This hub carries a rubber tyre on a gearmotor's shaft in a small teaching robot. Measure outward from the tyre's inner face, on the wheel's axis.

The shaft is 3 mm across and 2.5 mm over its flat, and ends at 6.5 mm. Two motor screws have their heads 0.6 mm inward of the datum, close to the axis. Two M3 bolts, 10 mm from the axis, have heads 5.7 mm across that end 0.25 mm inward of the datum. None of the four may be touched. The tyre is 18 mm wide. Its seat is 27.8 mm across when free, with a groove 0.5 mm deep round the middle, at 9 mm.

The motor turns the hub with up to 0.045 N m at up to 400 rpm, and the wheel bears 1.5 N. Pupils push the wheel on and pull it off by hand; it must always stop at the same depth. Dry indoor floors. 1,000 a year.

I mould the hub in PA6, which is tough enough for a push fit that is undone often. A 2 mm disc joins an 8.4 mm boss to the rim.

The rim is 28.4 mm across, so the tyre stretches by 0.6 mm, about 2%. A bead 0.5 mm high fills its groove and keeps it from walking off. The rim tapers both ways from the bead, so that it leaves the mould. Thirteen slots divide its outer end into fingers.

The D bore has 0.04 mm of play and three crush ribs that grip the shaft. The flat carries the torque over 5.2 mm: 3 × 45/(5.2 × 1.25) = 21 MPa at its edge, which PA6 bears. A floor 1.2 mm thick at 6.5 mm stops the shaft's end and so fixes the depth; the boss then stands 1.1 mm off the screw heads, and the rim, which begins at 0.5 mm, 0.75 mm off the bolt heads. A 1.8 mm hole passes through the floor, where the two mould pins meet. Beyond it the boss is cored out.

The part in CadQuery (millimetres):

```python
"""Drive hub. Pressed on until the shaft's end meets the bore's floor; the boss then stands 1.1 off the motor's screw heads."""

import math
import cadquery as cq

BEAM_L, BEAM_W, WALL = 90, 10, 2
DRAFT = 0.6  # on moulded faces, degrees
STRIP_T = 2
TYRE_W = 18
RIM_D, RIM_BORE, RIM_FROM, RIM_TO = 28.4, 23.2, 0.5, 17
BEAD_H, BEAD_W, BEAD_Z = 0.5, 0.8, TYRE_W / 2  # keeps the tyre on the rim
FINGERS, FINGER_GAP, FINGER_L = 13, 2.7, 7
DISC_Z, DISC_T = 1.5, 2
BOSS_D = 8.4
DRIVE_BOSS_TO = 10.8
SHAFT_STOP_T, SHAFT_STOP_HOLE = 1.2, 1.8  # a floor in the D bore, on which the shaft's end stops
SHAFT_PLAY, RIB_R, RIB_CRUSH, RIB_ANGLES = 0.04, 0.35, 0.1, (90, 210, 330)  # the D bore grips the shaft by three crush ribs
RAIL_Y = (BEAM_L - BEAM_W) / 2
TAB_FACE = WALL / 2 + STRIP_T  # from the middle of the robot's side rail to the motor's face
MOTOR_Y = RAIL_Y + TAB_FACE
TYRE_GAP = 1.5  # from the side rail's outer face to the tyre
WHEEL_Y = BEAM_L / 2 + TYRE_GAP
N20_SHAFT = 3
N20_FLAT = 2.5
N20_SHAFT_L = 10
SHAFT_END = MOTOR_Y + N20_SHAFT_L - WHEEL_Y  # in the drive hub
LEAD_IN = 0.4


def polar(radius, degrees):
    return radius * math.cos(math.radians(degrees)), radius * math.sin(math.radians(degrees))


TAPER = math.tan(math.radians(DRAFT))


def rim_line():
    """The rim's outer face with its bead, as (radius, z) from the inner side outward; it tapers both ways from the bead."""
    r = RIM_D / 2
    return [(r - (BEAD_Z - RIM_FROM) * TAPER, RIM_FROM), (r, BEAD_Z - BEAD_W / 2 - BEAD_H), (r + BEAD_H, BEAD_Z - BEAD_W / 2),
            (r + BEAD_H, BEAD_Z + BEAD_W / 2), (r, BEAD_Z + BEAD_W / 2 + BEAD_H), (r - (RIM_TO - BEAD_Z) * TAPER, RIM_TO)]


def hub_blank(foot, top):
    """Rim with its ring of fingers, disc, and boss from foot to top; z = 0 is the tyre's inner face."""
    floor, bore, boss = DISC_Z + DISC_T, RIM_BORE / 2, BOSS_D / 2
    points = [*rim_line(), (bore + (RIM_TO - floor) * TAPER, RIM_TO), (bore, floor), (boss, floor), (boss - (top - floor) * TAPER, top), (0, top),
              (0, foot), (boss - LEAD_IN, foot), (boss, DISC_Z), (bore, DISC_Z), (bore + LEAD_IN, RIM_FROM)]
    section = (
        cq.Sketch()
        .polygon([*points, points[0]])
        .vertices(">Y")
        .chamfer(LEAD_IN)
        .reset()
        .vertices(cq.selectors.BoxSelector((0, floor - 0.1, -1), (RIM_D, floor + 0.1, 1)))
        .fillet(DISC_T / 2)
        .reset()
    )
    gaps = (
        cq.Workplane("XY", origin=(0, 0, RIM_TO - FINGER_L))
        .polarArray((RIM_D + RIM_BORE) / 4, 0, 360, FINGERS)
        .rect(RIM_D - RIM_BORE, FINGER_GAP)
        .extrude(FINGER_L, taper=-2 * DRAFT)
    )
    return cq.Workplane("XZ").placeSketch(section).revolve(360, (0, 0, 0), (0, 1, 0)).cut(gaps)


def d_outline(plane, radius, flat):
    """A circle cut off by a flat on its +y side."""
    x = math.sqrt(radius**2 - flat**2)
    return plane.moveTo(-x, flat).threePointArc((0, -radius), (x, flat)).close()


blank, flat = hub_blank(RIM_FROM, DRIVE_BOSS_TO), N20_FLAT - N20_SHAFT / 2

# D bore for the N20 shaft
bore_r, bore_flat = (N20_SHAFT + SHAFT_PLAY) / 2, flat + SHAFT_PLAY / 2
bore = d_outline(cq.Workplane("XY"), bore_r, bore_flat).extrude(SHAFT_END)

# the boss is cored out beyond the floor
core_l = DRIVE_BOSS_TO - SHAFT_END
core_grow = core_l * math.tan(math.radians(2 * DRAFT))
core = d_outline(cq.Workplane("XY", origin=(0, 0, SHAFT_END + SHAFT_STOP_T)), bore_r, bore_flat).workplane(offset=core_l)
core = d_outline(core, bore_r + core_grow, bore_flat + core_grow).loft(ruled=True)

stop_hole = cq.Workplane("XY", origin=(0, 0, SHAFT_END)).circle(SHAFT_STOP_HOLE / 2).extrude(SHAFT_STOP_T)

ribs = (
    cq.Workplane("XY", origin=(0, 0, RIM_FROM))
    .pushPoints([polar(face - RIB_CRUSH + RIB_R, angle) for face, angle in zip((flat, N20_SHAFT / 2, N20_SHAFT / 2), RIB_ANGLES)])
    .circle(RIB_R)
    .extrude(SHAFT_END - RIM_FROM)
)

lead_in = cq.Solid.makeCone(N20_SHAFT / 2 + LEAD_IN, flat - 2 * RIB_CRUSH, 2 * LEAD_IN, pnt=cq.Vector(0, 0, RIM_FROM))

result = blank.cut(bore).cut(core).cut(stop_hole).union(ribs).cut(lead_in)
```
